- Carries the two plastic half-shells that cover the motors on a robot's turret.
- Datum: the shoulder axis; x forward, z up, in mm. The part lies on a machined wall, with M6 threads at (−78, 49), (−91, 13) and (78, 49).
- The shells, 3 mm thick with 3° draft, meet 2.5 mm off the wall. Outside they reach x −352 at the rear and z 129 on top, stepping down to z 103 ahead of x −65.
- Screw points, 23.6 mm to either side of the joint: left shell on top at x −180 and 55, and at the rear at z −85; right shell on top at x −260, and at the rear at z 5.
- Keep clear of a motor flange 130 mm square on the axis, and of an upright motor centred at x −258, 130 mm square up to z 24 and 87 mm across from there to its top at z 55.
- Covers of about 2.5 kg shake at 2.5 g.
- 1,500 a year.

The part has to reach both shells from the plane where they meet, past two motors. A flat plate in that plane, with tabs bent to either side, does it in one piece: 5 mm S355, laser-cut, bent and powder coated.

The outline arches over the upright motor, 6 mm above its top, and passes behind it as a leg 11.5 mm wide. At the front it straddles the square flange with 4 to 5 mm to spare. Three 6.6 mm holes fix it to the wall.

Five tabs carry the shells, three to the left and two to the right. They are bent by 93°, not 90°, so that they lie flat against the drafted walls. Each is tapped M5, with six turns in the 5 mm sheet, so no loose nuts are needed inside a closed cover.

The rear tab for the right shell is 110 mm wide; its long bend also stiffens the narrow leg.

The model, in build123d:

```python
"""Hood frame.

x points forward, y up and z to the robot's right. The origin lies 150 mm behind and 525 mm below the shoulder axis;
the face at z = 5 lies on the wall.
"""

import math
from collections import namedtuple
from build123d import *

Panel = namedtuple("Panel", "outline windows taps folds", defaults=((), (), ()))
Fold = namedtuple("Fold", "x y heading wide angle panel")
Sheet = namedtuple("Sheet", "thick radius panel")
Shell = namedtuple("Shell", "corners rim crown edge facets")


def polar(radius, angle, centre=(0, 0)):
    return centre[0] + radius * math.cos(math.radians(angle)), centre[1] + radius * math.sin(math.radians(angle))


def oblong(x0, x1, y0, y1, r=0):
    return [(x0 + r, y0 + r, r), (x1 - r, y0 + r, r), (x1 - r, y1 - r, r), (x0 + r, y1 - r, r)]


def disc(diameter, centre=(0, 0)):
    return [(*centre, diameter / 2)]


def discs(diameter, centres):
    return [disc(diameter, centre) for centre in centres]


def tongue(wide, long, r=3, ties=()):
    """A pair of notches keeps each cable tie in its place."""
    notch = [(0, -TIE_NOTCH / 2), (TIE_NOTCH_DEEP, -TIE_NOTCH / 2), (TIE_NOTCH_DEEP, TIE_NOTCH / 2), (0, TIE_NOTCH / 2)]
    edge = [*((wide / 2 - deep, tie + along, 0) for tie in ties for deep, along in notch), (wide / 2 - r, long - r, r)]
    return [(-wide / 2, 0, 0), (wide / 2, 0, 0), *edge, *((-x, y, radius) for x, y, radius in edge[::-1])]


SHOULDER = (150, 525)
TIE_NOTCH = 7
TIE_NOTCH_DEEP = 3
CLEAR = {3: 3.4, 4: 4.5, 5: 5.5, 6: 6.6, 8: 9, 10: 11, 12: 13.5, 16: 18}
GEAR_CASE = 60
CASE_RIGHT = -55
CASE_LEFT = CASE_RIGHT + GEAR_CASE
HOOD_FRAME_HOLES = (polar(92, 148, SHOULDER), polar(92, 172, SHOULDER), polar(92, 32, SHOULDER))
SHELL_WALL = 3
SHELL_DRAFT = 3
TAB_THICK = 5
TAB_RADIUS = 7.5
HOOD_TOP, HOOD_STEP, HOOD_REAR, HOOD_FRONT = 654, 628, -202, 260
HOOD_SIDE = [(HOOD_REAR, 378), (0, 336), (160, 330), (HOOD_FRONT, 448), (HOOD_FRONT, HOOD_STEP), (85, HOOD_STEP), (5, HOOD_TOP),
             (-160, HOOD_TOP), (HOOD_REAR, 600)]
HOOD_SEAM = CASE_LEFT + TAB_THICK / 2
HOOD = Shell(HOOD_SIDE, HOOD_SEAM + 0.25, 240, 22, [((0, 240, 594), (0, 1, 2.6)), ((0, 240, 388), (0, 1, -1.1)), ((135, 240, 0), (1, 1.8, 0)),
                                                    ((128, 240, 440), (1, 1.5, -0.85)), ((-170, 240, 0), (-1.4, 1, 0)),
                                                    ((HOOD_FRONT - 2, 24, 0), (1, 0.2, 0))])


def point(at, *xyz):
    return tuple((at * Pos(*xyz)).position)


def direction(at, *xyz):
    return tuple((at * Pos(*xyz)).position - at.position)


def belt(corners):
    """Start, middle and end of the arc at each corner of an outline."""
    normals = [math.degrees(math.atan2(b[1] - a[1], b[0] - a[0]) - math.acos((a[2] - b[2]) / math.dist(a[:2], b[:2])))
               for a, b in zip(corners, [*corners[1:], corners[0]])]
    arcs = []
    for (x, y, r), before, after in zip(corners, [normals[-1], *normals], normals):
        sweep = (after - before) % 360 if r > 0 else -((before - after) % 360)
        arcs.append([polar(r, before + sweep * share, (x, y)) for share in (0, 0.5, 1)])
    return arcs


def outline(corners, plane=Plane.XY):
    with BuildSketch(plane) as sketch:
        if len(corners) == 1:
            with Locations(corners[0][:2]):
                Circle(corners[0][2])
        else:
            arcs = belt(corners)
            with BuildLine():
                for corner, arc, following in zip(corners, arcs, [*arcs[1:], arcs[0]]):
                    if corner[2]:
                        ThreePointArc(*arc)
                    Line(arc[2], following[0])
            make_face()
    return sketch.sketch


def fold_line(fold):
    return Pos(fold.x, fold.y) * Rot(0, 0, fold.heading - 90)


def fold_centre(sheet, fold):
    return sheet.thick + sheet.radius if fold.angle > 0 else -sheet.radius


def panels(sheet, panel=None, at=Location()):
    """Each flat of a bent sheet, with its place."""
    panel = panel or sheet.panel
    found = [(panel, at)]
    for fold in panel.folds:
        centre = fold_centre(sheet, fold)
        found += panels(sheet, fold.panel, at * fold_line(fold) * Pos(0, 0, centre) * Rot(fold.angle, 0, 0) * Pos(0, 0, -centre))
    return found


def tab(x, y, heading, way, wide, above_rim):
    """A tab that lies against the inside of a formed cover, whose rim passes through x, y."""
    inset = (SHELL_WALL + TAB_THICK + TAB_RADIUS) / math.cos(math.radians(SHELL_DRAFT)) + above_rim * math.tan(math.radians(SHELL_DRAFT))
    return Fold(*polar(-inset, heading, (x, y)), heading, wide, way * (90 + SHELL_DRAFT), Panel(tongue(wide, 22), taps=[(0, 13, 5)]))


HOOD_TABS = [tab(*spot, CASE_LEFT + TAB_THICK + TAB_RADIUS - HOOD.rim) for spot in
             ((-30, HOOD_TOP, 90, -1, 24), (205, HOOD_STEP, 90, -1, 24), (HOOD_REAR, 440, 180, -1, 24), (-110, HOOD_TOP, 90, 1, 24), (HOOD_REAR, 530, 180, 1, 110))]
FRAME_TOP, FRAME_STEP, FRAME_REAR = HOOD_TABS[0].y, HOOD_TABS[1].y, HOOD_TABS[2].x
HOOD_FRAME = Sheet(TAB_THICK, TAB_RADIUS, Panel(
    [(x, z, 0) for x, z in ((FRAME_REAR, 420), (-174.5, 420), (-174.5, 560), (-152, 586), (-20, 586), (48, 526), (80, 526), (80, 594),
                            (219, 594), (219, 562), (242, 562), (242, FRAME_STEP - 10), (232, FRAME_STEP),
                            (80, FRAME_STEP), (0, FRAME_TOP), (-150, FRAME_TOP), (FRAME_REAR, 592))],
    discs(CLEAR[6], HOOD_FRAME_HOLES), folds=HOOD_TABS))
sheet = HOOD_FRAME

with BuildPart() as piece:
    for panel, at in panels(sheet):
        with BuildSketch(Plane(at)):
            add(outline(panel.outline))
            for window in [*panel.windows, *(disc(d, (x, y)) for x, y, d in panel.taps)]:
                add(outline(window), mode=Mode.SUBTRACT)
        extrude(amount=sheet.thick, dir=Plane(at).z_dir)
        for fold in panel.folds:
            edge = at * fold_line(fold)
            strip = outline(oblong(-fold.wide / 2, fold.wide / 2, 0, sheet.thick), Plane(edge * Plane.XZ.location))
            revolve(strip, Axis(point(edge, 0, 0, fold_centre(sheet, fold)), direction(edge, fold.angle, 0, 0)), abs(fold.angle))

result = piece.part
```
